- Covers the service opening in the back of an indoor robot and carries the units that face rearward.
- Datum: the opening's centre. The opening is 256 × 90 mm in a 3 mm white ABS shell, which is flat for 154 mm to each side and 60 mm up and down.
- Infrared receiver: 12 mm hole, on the centre line, 26 mm below the datum to face the dock's beacon.
- Two sonars: 18 mm holes, one towards each side; their barbs are 19.2 mm across.
- Main switch: 20 mm hole. Charge socket: 20.2 mm hole.
- All units are made for a 3 mm panel.
- The shell holds M3 heat-set inserts, 3 mm long, for the cover's screws.
- Wiped daily, with drinks running down the shell. The technician opens it often.
- Yearly need: 500.

The units settle the thickness: snap barbs and socket nut all want 3 mm. ABS sheet of that thickness, in the shell's white, is cut on a router, as a laser would melt its edges and drive off hydrogen cyanide. Nothing about the cover needs a mould.

The cover lies outside on the shell, so a spill must creep behind the lap to reach the opening. It is 300 × 114 mm, lapping the opening by 22 mm at the sides and 12 mm above and below. Six M3 screws stand in the middle of that lap: two at each side, and one each at top and bottom, where the long edges would otherwise gape.

The sonars sit 110 mm out, which leaves their barbs 8 mm inside the opening. Switch and socket lie 45 mm either side of the middle and 9 mm up, clear of the receiver below.

The model, in build123d:

```python
"""Hatch cover. Over the fuse and the two main boards.
The origin is the opening's centre, on the shell's outside; y points down and z outward."""

from build123d import *

WALL = 3  # the cover's ABS sheet
CLEAR = {3: 3.4, 4: 4.5, 5: 5.5, 6: 6.6, 8: 9}  # ISO 273 clearance holes
HATCH_Z = 181  # the opening's centre over the floor; the places below are x and height over the floor
HATCH_COVER = (300, 114, 12)
HATCH_SCREWS = [(x, HATCH_Z + z) for x, z in ((139, 30), (139, -30), (0, 51), (0, -51), (-139, 30), (-139, -30))]  # x, z
SWITCH_AT, SOCKET_AT, DOCK_EYE_AT, REAR_SONARS = (-45, 190), (45, 190), (0, 155), [(110, 170), (-110, 170)]  # x, z
SWITCH_HOLE = 20
SOCKET_HOLE = 20.2
DOCK_EYE_HOLE = 12
REAR_SONAR_HOLE = 18


def holes(spots, d):
    """Round holes in the sketch at hand."""
    with Locations(*spots):
        Circle(d / 2, mode=Mode.SUBTRACT)


with BuildPart() as cover:
    with BuildSketch():
        RectangleRounded(*HATCH_COVER)
        for spots, d in [(HATCH_SCREWS, CLEAR[3]), ([SWITCH_AT], SWITCH_HOLE), ([SOCKET_AT], SOCKET_HOLE), ([DOCK_EYE_AT], DOCK_EYE_HOLE), (REAR_SONARS, REAR_SONAR_HOLE)]:
            holes([(x, HATCH_Z - z) for x, z in spots], d)
    extrude(amount=WALL)

result = cover.part
```
